- Job: joins a robot's rolling forearm joint to its tilting hand and houses the gears between them. 400 a year.
- Datum: wrist centre; x toward the tool, y along the tilt axis.
- Roll reducer at x = -272: flange 208, spigot 160, 20 M8 on 189.
- Tilt reducer at y = -102: flange 228, spigot 180, 16 M8 on 208.
- Three bearing cartridges, 75 across with flanges of 100 and 4 M5 on 86. They seat at x = -198 on the x axis, and at y = 74 at x = 0 and x = -124.
- Gear cover at y = 92: outline round radius 101 at x = 0 and radius 65 at x = -124. Its ten M5 screws and two 6 mm pins stand 6 inside that outline.
- Gears inside: mitre gears up to 70 across, whose axes cross at x = -124 and which reach 42 from there toward -x and +y; spur gears from y = 84, 164 across at x = 0 and 92 across at x = -124.
- The hand's barrel, 128 across and 122 long, swings ±120° between the supports; its stem is up to 120 across, and beyond 100 from the tilt axis it widens to 160 at 132.
- Load: 220 kg at x = 490.
- Grease inside, dust and splashes outside.

The part has to hold the hand from both sides, leave it 240° of swing and contain a right-angle gear room. That is a hollow, branching shape, so I cast it in ductile iron in sand. The mould parts through both axes, and cores form the gear room, the gap and the outer faces of the cheeks.

Two cheeks carry the tilt joint. A crescent behind the barrel ties them to the neck, with 3 mm of clearance round the barrel. I cut the body back where the stem arrives at ±120°.

The neck is weakest at the cartridge seat, about 117 mm outside and 101 inside. The payload acts 0.69 m away: 1.49 kNm / 69,900 mm³ = 21 MPa.

The roll flange is 16 mm thick, with through holes for its screws. The gear case has a 16 mm wall, bored down to 12.5 mm round the cartridge at x = -124 and still wide enough for the cover's threads and two dowels. Fill and drain holes take threaded plugs. The four M5 holes round the cartridge at x = 0 come out through its 11 mm seat, so their screws go in with thread-locker to keep the grease in. All bearing and reducer seats are bored after casting.

The part in FreeCAD (millimetres):

```python
"""Wrist body."""

import math

import FreeCAD as App
import Part
from FreeCAD import Vector

TILT_RANGE = 120
DRAFT = 1.1
LEAD_IN = 0.8
PILOT_PLAY = 0.02
PITCH = {3: 0.5, 4: 0.7, 5: 0.8, 6: 1, 8: 1.25, 10: 1.5, 12: 1.75, 16: 2, 20: 2.5}
CLEARANCE = {3: 3.4, 4: 4.5, 5: 5.5, 6: 6.6, 8: 9, 10: 11, 12: 13.5, 16: 17.5, 20: 24}
PLUG_THREAD, PLUG_PITCH, PLUG_LENGTH = 10, 1, 8  # DIN 906 M10x1
GAUGE_D = 6
GAUGE_DEEP = 6
DOWEL_D, DOWEL_LENGTH = 6, 16
ROLL_REDUCER_FLANGE, ROLL_REDUCER_BACK = 208, 160
TILT_REDUCER_FRONT, TILT_REDUCER_FLANGE, TILT_REDUCER_FLANGE_FROM = 180, 228, 41
ZERO_ANGLE = 0
WRIST_FLANGE_AT, WRIST_FLANGE_THICK, NECK_D, NECK_END = -272, 16, 116, 47
WRIST_MODULE = 2
WRIST_PINION_TEETH = 44
WRIST_WHEEL_TEETH = 80
CHEEK = 63
CASE_FLOOR = 76
CASE_JOINT = 92
OVAL_FRONT = 101
OVAL_REAR = 65
OVAL_WALL = 16
OVAL_SCREWS_IN = 6  # the cover's screws and pins, in from the rim
CHEEK_RING, CHEEK_FLANGE, SWING_GAP = 200, 14, 3
BACK_OFFSET, BACK_FOOT, BACK_WIDEST, BACK_TOP = 22, 194, 214, 176
BARREL_D, BARREL_HALF, STEM_D, STEM_END, TWIST_FROM, TWIST_FACE = 128, 61, 120, 100, 132, 178
TOOL_D = 160
CARTRIDGE_D = 75
CARTRIDGE_SEAT = 74
CARTRIDGE_FLANGE = 100
CARTRIDGE_CIRCLE = 86
STATION = WRIST_MODULE * (WRIST_PINION_TEETH + WRIST_WHEEL_TEETH) / 2
CHEEK_FACE = -BARREL_HALF - TILT_REDUCER_FLANGE_FROM


def polar(radius, angle, centre=(0, 0)):
    return centre[0] + radius * math.cos(math.radians(angle)), centre[1] + radius * math.sin(math.radians(angle))


def circle_of(d, count, start=0, centre=(0, 0)):
    return [polar(d / 2, start + 360 * k / count, centre) for k in range(count)]


def plane(origin, x_dir, z_dir):
    return App.Placement(origin, App.Rotation(x_dir, z_dir.cross(x_dir), z_dir, "ZXY"))


def up(x, y, z):
    return plane(Vector(x, y, z), Vector(1, 0, 0), Vector(0, 0, 1))


def left(x, y, z):
    return plane(Vector(x, y, z), Vector(1, 0, 0), Vector(0, 1, 0))


def right(x, y, z):
    return plane(Vector(x, y, z), Vector(1, 0, 0), Vector(0, -1, 0))


def ahead(x, y, z):
    return plane(Vector(x, y, z), Vector(0, 1, 0), Vector(1, 0, 0))


def behind(x, y, z):
    return plane(Vector(x, y, z), Vector(0, 1, 0), Vector(-1, 0, 0))


def shifted(face, u, v, w=0):
    return face * App.Placement(Vector(u, v, w), App.Rotation())


def rounded(corners):
    """A face in x and z from corners (u, v) or (u, v, radius)."""
    points = [Vector(c[0], 0, c[1]) for c in corners]
    bends = []
    for k, corner in enumerate(corners):
        point = points[k]
        if len(corner) < 3:
            bends.append([point])
            continue
        radius = corner[2]
        back = (points[k - 1] - point).normalize()
        on = (points[(k + 1) % len(points)] - point).normalize()
        half = back.getAngle(on) / 2
        inward = (back + on).normalize()
        reach = radius / math.tan(half)
        bends.append([point + back * reach, point + inward * (radius / math.sin(half) - radius), point + on * reach])
    edges = []
    for k, bend in enumerate(bends):
        edges.append(Part.LineSegment(bends[k - 1][-1], bend[0]).toShape())
        if len(bend) == 3:
            edges.append(Part.Arc(*bend).toShape())
    return Part.Face(Part.Wire(edges))


def belt(circles, inset=0):
    """A face in x and z whose outline runs anticlockwise round circles (u, v, radius)."""
    circles, spans = [(u, v, r - inset) for u, v, r in circles], []
    for (u0, v0, r0), (u1, v1, r1) in zip(circles, circles[1:] + circles[:1]):
        out = math.degrees(math.atan2(v1 - v0, u1 - u0) - math.acos((r0 - r1) / math.hypot(u1 - u0, v1 - v0)))
        spans.append((polar(r0, out, (u0, v0)), polar(r1, out, (u1, v1)), out))
    edges = []
    for (u, v, r), before, after in zip(circles, spans[-1:] + spans, spans):
        turn = (after[2] - before[2]) % 360
        middle = polar(r, before[2] + turn / 2, (u, v))
        start, middle, end, far = [Vector(p[0], 0, p[1]) for p in (before[1], middle, after[0], after[1])]
        edges += [Part.Arc(start, middle, end).toShape(), Part.LineSegment(end, far).toShape()]
    return Part.Face(Part.Wire(edges))


def lean(high, angle=DRAFT):
    """How far a drafted wall of this height leans in."""
    return high * math.tan(math.radians(angle))


def sideways(outline, y0, y1):
    """An outline in x and z, extruded from y0 to y1."""
    return outline.translated(Vector(0, y0, 0)).extrude(Vector(0, y1 - y0, 0))


def turned(profile, face):
    """A solid of revolution about the face's normal, from corners (diameter, height) or (diameter, height, radius)."""
    solid = rounded([(c[0] / 2, *c[1:]) for c in profile]).revolve(Vector(0, 0, 0), Vector(0, 0, 1), 360)
    solid.Placement = face
    return solid


def boss(face, d, high, edge):
    """A disc with draft."""
    return turned([(0, 0), (d, 0), (d - 2 * lean(high), high, edge), (0, high)], face)


def bore(face, steps):
    """Steps (diameter, depth), each with a lead-in."""
    profile, top = [(0, 0)], 0
    for d, depth in steps:
        profile += [(d + 2 * LEAD_IN, -top), (d, -top - LEAD_IN), (d, -depth)]
        top = depth
    return turned(profile + [(0, -top)], face)


def holes(face, spots, d, depth, core, drill_depth):
    """Holes of diameter d whose core drill runs on to drill_depth."""
    profile = [(0, 0), (d, 0), (d, -depth), (core, -depth), (core, -drill_depth), (0, -drill_depth)]
    return [turned(profile, shifted(face, u, v)) for u, v in spots]


def tapped(face, spots, m, depth):
    return holes(face, spots, m, depth, m - PITCH[m], depth + 3 * PITCH[m])


def drilled(face, spots, m, depth):
    """Clearance holes for screws of size m."""
    d = CLEARANCE[m]
    return [turned([(0, 0), (d, 0), (d, -depth), (0, -depth)], shifted(face, u, v)) for u, v in spots]


def reamed(face, spots, d, depth):
    return holes(face, spots, d, depth, d - 0.08, depth + 2)


def pilot(d, depth):
    """A step of a bore that centres a bought unit's spigot."""
    return d + PILOT_PLAY, depth


def plugged(face, wall, deep):
    """A way to fill and drain a grease room, tapped for its plug."""
    return holes(face, [(0, 0)], PLUG_THREAD, wall + 1, PLUG_THREAD - PLUG_PITCH, deep)


def gauge_hole(face, radius, angle):
    """Square to the face's normal. Each axis is mastered with a gauge, whose two pins enter such a hole on either side of the joint at zero."""
    outward = face.Rotation.multVec(Vector(*polar(1, angle), 0))
    normal = face.Rotation.multVec(Vector(0, 0, 1))
    return reamed(plane(face.Base + outward * radius, normal, outward), [(0, 0)], GAUGE_D, GAUGE_DEEP)


ROLL_CASE_SPOTS = circle_of(189, 20, 9)
TILT_CASE_SPOTS = circle_of(208, 16, 191.25)
CARTRIDGE_SPOTS = circle_of(CARTRIDGE_CIRCLE, 4, 45)
OVAL = [(0, 0, OVAL_FRONT), (-STATION, 0, OVAL_REAR)]
OVAL_SPOTS = [polar(OVAL_FRONT - OVAL_SCREWS_IN, a) for a in (-100, -60, -20, 20, 60, 100)] + [polar(OVAL_REAR - OVAL_SCREWS_IN, a, (-STATION, 0)) for a in (100, 153, 207, 260)]
OVAL_DOWELS = [polar(OVAL_FRONT - OVAL_SCREWS_IN, 0), polar(OVAL_REAR - OVAL_SCREWS_IN, 180, (-STATION, 0))]
TILT_GAUGE = 90
WRIST_WAYS = [(up(-STATION - 14, 0, NECK_END + 7), 19), (right(-STATION, -94, 0), 56)]  # face, depth


def wrist_back():
    """The crescent behind the barrel that joins both cheeks and the neck."""
    gap = BARREL_D + 2 * SWING_GAP
    back = turned([(0, CHEEK_FACE + 4), (BACK_FOOT - 10, CHEEK_FACE + 4), (BACK_WIDEST, -CHEEK - 6, 40), (BACK_TOP, 10, 200), (BACK_TOP, CHEEK + 13), (0, CHEEK + 13)], left(-BACK_OFFSET, 0, 0))
    back = back.common(sideways(rounded([(0, 0), polar(400, TILT_RANGE), polar(400, -TILT_RANGE)]), CHEEK_FACE, CASE_JOINT))
    back = back.cut(turned([(0, CHEEK_FACE), (TILT_REDUCER_FRONT + 3, CHEEK_FACE), (TILT_REDUCER_FRONT + 3, 5 - CHEEK, 3), (gap, -40, 20), (gap, CHEEK + 2), (0, CHEEK + 2)], left(0, 0, 0)))
    return back.removeSplitter()


def hand_room(tilt):
    """What the tilt housing's stem needs at this angle."""
    stem, head = STEM_D + 2 * SWING_GAP, TOOL_D + 2 * SWING_GAP
    turn = App.Placement(Vector(0, 0, 0), App.Rotation(Vector(0, 1, 0), tilt))
    return turned([(0, -10), (stem - 4, -10), (stem - 1, STEM_END - 4, 20), (head, TWIST_FROM - 2), (head, TWIST_FACE), (0, TWIST_FACE)], turn * ahead(0, 0, 0))


def wrist_body_casting():
    flange, room = WRIST_FLANGE_AT + WRIST_FLANGE_THICK, CARTRIDGE_D - 6
    body = turned([(0, WRIST_FLANGE_AT), (ROLL_REDUCER_FLANGE, WRIST_FLANGE_AT), (ROLL_REDUCER_FLANGE, flange, 2), (168, flange, 4), (NECK_D + 4, flange + 20, 26), (NECK_D, -STATION - 62, 60),
                   (2 * NECK_END + 2, -STATION, 30), (40, -STATION + NECK_END - 8), (0, -STATION + NECK_END - 8)], ahead(0, 0, 0))
    cross = turned([(0, -46), (2 * NECK_END, -46, 28), (2 * NECK_END, 36, 60), (2 * OVAL_REAR - 26, CHEEK + 4), (0, CHEEK + 4)], left(-STATION, 0, 0))
    body = body.fuse(cross).removeSplitter()
    bosses = [boss(shifted(face, 0, 0, 6 - deep), 19 + 2 * lean(deep), deep - 6, 1.5) for face, deep in WRIST_WAYS]
    body = body.fuse([wrist_back(), *bosses]).removeSplitter()
    body = body.cut([hand_room(side * TILT_RANGE) for side in (1, -1)]).removeSplitter()

    case = sideways(belt(OVAL), CHEEK, CASE_JOINT)
    case = case.makeFillet(12, [e for e in case.Edges if e.CenterOfMass.y < CHEEK + 1])
    body = body.fuse(case).removeSplitter()

    high = -CHEEK - CHEEK_FACE
    ring = turned([(0, 0), (CHEEK_RING, 0, 5), (CHEEK_RING, high - CHEEK_FLANGE, 4), (TILT_REDUCER_FLANGE, high - CHEEK_FLANGE, 3), (TILT_REDUCER_FLANGE, high), (0, high)], right(0, -CHEEK, 0))
    body = body.fuse(ring).removeSplitter()

    mitres = [turned([(0, -39), (78, -39, 22), (78, 39), (room, 43), (0, 43)], left(-STATION, 0, 0)),
              turned([(0, -STATION - 43), (room, -STATION - 43), (75.5, -STATION - 35), (75.5, -STATION - 10, 8), (0, -STATION - 10)], ahead(0, 0, 0))]  # room for them
    return body.cut([sideways(belt(OVAL, OVAL_WALL), CASE_FLOOR, CASE_JOINT + 10), *mitres]).removeSplitter()


JOINT_FACE = left(0, CASE_JOINT, 0)
CARTRIDGE_FACES = {"neck": behind(-STATION - CARTRIDGE_SEAT, 0, 0), "cross": left(-STATION, CARTRIDGE_SEAT, 0), "hub": left(0, CARTRIDGE_SEAT, 0)}

features = []
for face, deep in WRIST_WAYS:
    features += plugged(face, PLUG_LENGTH + 3, deep)
features += gauge_hole(ahead(WRIST_FLANGE_AT + WRIST_FLANGE_THICK / 2, 0, 0), ROLL_REDUCER_FLANGE / 2, ZERO_ANGLE)
features += gauge_hole(right(0, CHEEK_FACE + 6, 0), TILT_REDUCER_FLANGE / 2, TILT_GAUGE)
features.append(bore(behind(WRIST_FLANGE_AT, 0, 0), [pilot(ROLL_REDUCER_BACK, 6), (CARTRIDGE_FLANGE + 1, -WRIST_FLANGE_AT - STATION - CARTRIDGE_SEAT), (CARTRIDGE_D, -WRIST_FLANGE_AT - STATION - 36)]))
features += drilled(ahead(WRIST_FLANGE_AT + WRIST_FLANGE_THICK, 0, 0), ROLL_CASE_SPOTS, 8, WRIST_FLANGE_THICK + 1)
features += tapped(JOINT_FACE, OVAL_SPOTS, 5, 12)
features += reamed(JOINT_FACE, OVAL_DOWELS, DOWEL_D, DOWEL_LENGTH / 2)
features.append(bore(left(-STATION, CASE_JOINT, 0), [(CARTRIDGE_FLANGE + 5, CASE_JOINT - CARTRIDGE_SEAT), (CARTRIDGE_D, CASE_JOINT - 36)]))
features.append(bore(left(0, CASE_FLOOR, 0), [(CARTRIDGE_FLANGE + 1, CASE_FLOOR - CARTRIDGE_SEAT), (CARTRIDGE_D, CASE_FLOOR - CHEEK + 1)]))
for name in ("neck", "cross", "hub"):
    features += tapped(CARTRIDGE_FACES[name], CARTRIDGE_SPOTS, 5, 12)
features.append(bore(right(0, CHEEK_FACE, 0), [pilot(TILT_REDUCER_FRONT, -CHEEK_FACE - CHEEK + 1)]))
features += tapped(right(0, CHEEK_FACE, 0), TILT_CASE_SPOTS, 8, CHEEK_FLANGE + 3)

blank = wrist_body_casting()

result = blank.cut(features).removeSplitter()
Part.show(result)
```
